Design the moving trailing-edge surface for a model aircraft's right wing.

- The recess is 303.5 mm long across the span. The hinge line sweeps forward 9° towards the tip. From it to the trailing edge is 56 mm inboard and 63 mm outboard.
- The wing is flat underneath, about 16.5 mm thick at the hinge and 3.2 mm at the trailing edge.
- The hinge is a film 12 mm wide, lying 1.2 mm above the underside and centred on the hinge line. The wing's edge stops 0.8 mm ahead of that line.
- Throw is 20° each way, with about 0.12 N m at 120 km/h.
- A control horn stands 150 mm from the recess's inner end. Its 8 x 15 mm foot is centred 18 mm behind the hinge and 7.8 mm above it. A 4.2 x 8 mm peg passes through to an 8 x 15 x 1.5 mm plate underneath.
- 3,000 a year.

With the hinge at the underside, raising the surface swings its upper front edge towards the wing. The front face therefore leans back 26°, which clears the 20° throw. It starts 0.8 mm behind the hinge line, leaving a 1.6 mm gap in which the film can bend.

The surface is solid moulded foam, 299 mm long, so there is at least 2 mm free at each end. Solid foam keeps it stiff in twist, since a single horn drives it near the middle.

A groove 1.2 mm deep runs 6.3 mm behind the hinge line and takes the film's rear half. At the horn, flats are moulded above and below with 0.3 mm of play, and the peg's hole goes right through. Horn and plate then clamp the foam between two 8 x 15 mm faces. A 3 mm slot ahead of the foot lets the horn's blade lean forward over the hinge. The full upward throw also depends on a notch in the wing, in line with this slot. Against a plain edge the blade meets the wing's upper rear corner with the surface about 10° up, and at 20° it would be about 1 mm into the foam. The wing's designer is therefore asked for a notch in that edge at the horn, 5 mm wide, 2 mm deep and reaching 12 mm ahead of the hinge line, square to that line because the blade swings square to it. At full throw this leaves about 1 mm under the 2 mm thick blade, and 1.5 mm on each side in case the surface sits a little off the middle of its recess.

The part in CadQuery (millimetres):

```python
"""Right aileron, in the aircraft's coordinates: x runs to the left from the middle plane, y aft from the nose, z up.
The wing's underside is z = 70, and the recess's inner end is x = -256. The surface is drawn for the left wing and mirrored."""

import math
import cadquery as cq


def slope(degrees):
    return math.tan(math.radians(degrees))


WING_Z, WING_THICK, EDGE = 70, 0.117, 3.2
WING_LE, LE_SWEEP, WING_TE, TE_SWEEP = 216.5, slope(4.3), 510, slope(-7.6)
WING_PANEL_END = 560
UPPER = [(100, 0), (85, 0.34), (70, 0.63), (50, 0.9), (30, 1), (18, 0.955), (10, 0.835), (5, 0.7), (1.25, 0.53), (0, 0.376)]
LOWER = [(1.25, 0.225), (5, 0.105), (10, 0.046), (18, 0.009), (28, 0)]
TAPE_WIDE = 12
TAPE_GROOVE = 1.2
HINGE_GAP = 1.6  # where the tape bends: by 1.1% at full throw
HINGE_Z = WING_Z + TAPE_GROOVE
AILERON_X, AILERON_LINE, AILERON_SWEEP, SURFACE_GAP, BEVEL = (256, 560), 460.5, slope(-9), 2.5, 26
HORN_X = 406
HORN_FOOT_Y = 18
HORN_SEAT = 7.8
HORN_PEG = (4.2, 8)
HORN_BASE = (8, 15)
HORN_PLATE_T = 1.5


def upright(plan, z0, z1):
    return cq.Workplane("XY", origin=(0, 0, z0)).polyline(plan).close().extrude(z1 - z0)


def wing_row(x):
    front, back = WING_LE + LE_SWEEP * x, WING_TE + TE_SWEEP * x
    return x, front, back, WING_Z, WING_THICK * (back - front)


def aerofoil(x, front, back, bottom, thick):
    chord = back - front
    points = [(front + chord * c / 100, bottom + thick * h + EDGE * c / 100) for c, h in UPPER]
    points += [(front + chord * c / 100, bottom + thick * h) for c, h in LOWER]
    steps = [-math.sqrt(c) for c, _ in UPPER] + [math.sqrt(c) for c, _ in LOWER]
    return (
        cq.Workplane("YZ", origin=(x, 0, 0))
        .spline(points, parameters=steps)
        .lineTo(back, bottom)
        .close()
        .val()
    )


def wing_taper():
    sections = [aerofoil(*wing_row(x)) for x in (30, WING_PANEL_END)]
    return cq.Workplane(obj=cq.Solid.makeLoft(sections, True))


def hinge_place(x, line, sweep):
    """On a swept hinge line at the station x: local x along the hinge, local y aft."""
    return cq.Location((x, line + sweep * x, HINGE_Z), (0, 0, 1), math.degrees(math.atan(sweep)))


def behind_hinge(span, line, sweep, ahead=0):
    return [(x, line + sweep * x - ahead) for x in span] + [(x, 540) for x in reversed(span)]


def tape_groove(span, line, sweep):
    half = TAPE_WIDE / 2 + 0.3
    return upright([(x, line + sweep * x - half) for x in span] + [(x, line + sweep * x + half) for x in reversed(span)], 60, HINGE_Z)


def horn_seat():
    """About the hinge axis: flats for the horn and its plate, and the hole for the peg."""
    foot = cq.Workplane("XY", origin=(0, HORN_FOOT_Y, 0))
    base = (HORN_BASE[0] + 0.3, HORN_BASE[1] + 0.3)
    upper = foot.workplane(offset=HORN_SEAT).rect(*base).extrude(30 - HORN_SEAT)
    lower = foot.workplane(offset=-10).rect(*base).extrude(HORN_PLATE_T - TAPE_GROOVE + 10)
    peg = foot.workplane(offset=-5).rect(HORN_PEG[0] + 0.1, HORN_PEG[1] + 0.1).extrude(25)
    slot = (
        cq.Workplane("XY", origin=(0, HORN_FOOT_Y / 2, HORN_SEAT + 2))
        .rect(3, HORN_FOOT_Y)
        .extrude(30 - HORN_SEAT - 2)
    )
    return upper.union(peg).union(lower).union(slot)


def hinge_bevel():
    """The V above a hinge, which lets the surface rise."""
    front = HINGE_GAP / 2
    return (
        cq.Workplane("YZ")
        .polyline([(-20, -10), (front, -10), (front, 2), (front + 28 * slope(BEVEL), 30), (-20, 30)])
        .close()
        .extrude(300, both=True)
    )


span = (AILERON_X[0] + SURFACE_GAP, AILERON_X[1] - SURFACE_GAP)
place = hinge_place(HORN_X, AILERON_LINE, AILERON_SWEEP)
surface = (
    wing_taper()
    .intersect(upright(behind_hinge(span, AILERON_LINE, AILERON_SWEEP, 5), 50, 120))
    .cut(tape_groove(AILERON_X, AILERON_LINE, AILERON_SWEEP))
    .cut(hinge_bevel().val().moved(place))
    .cut(horn_seat().val().moved(place))
)

result = surface.mirror("YZ")
```
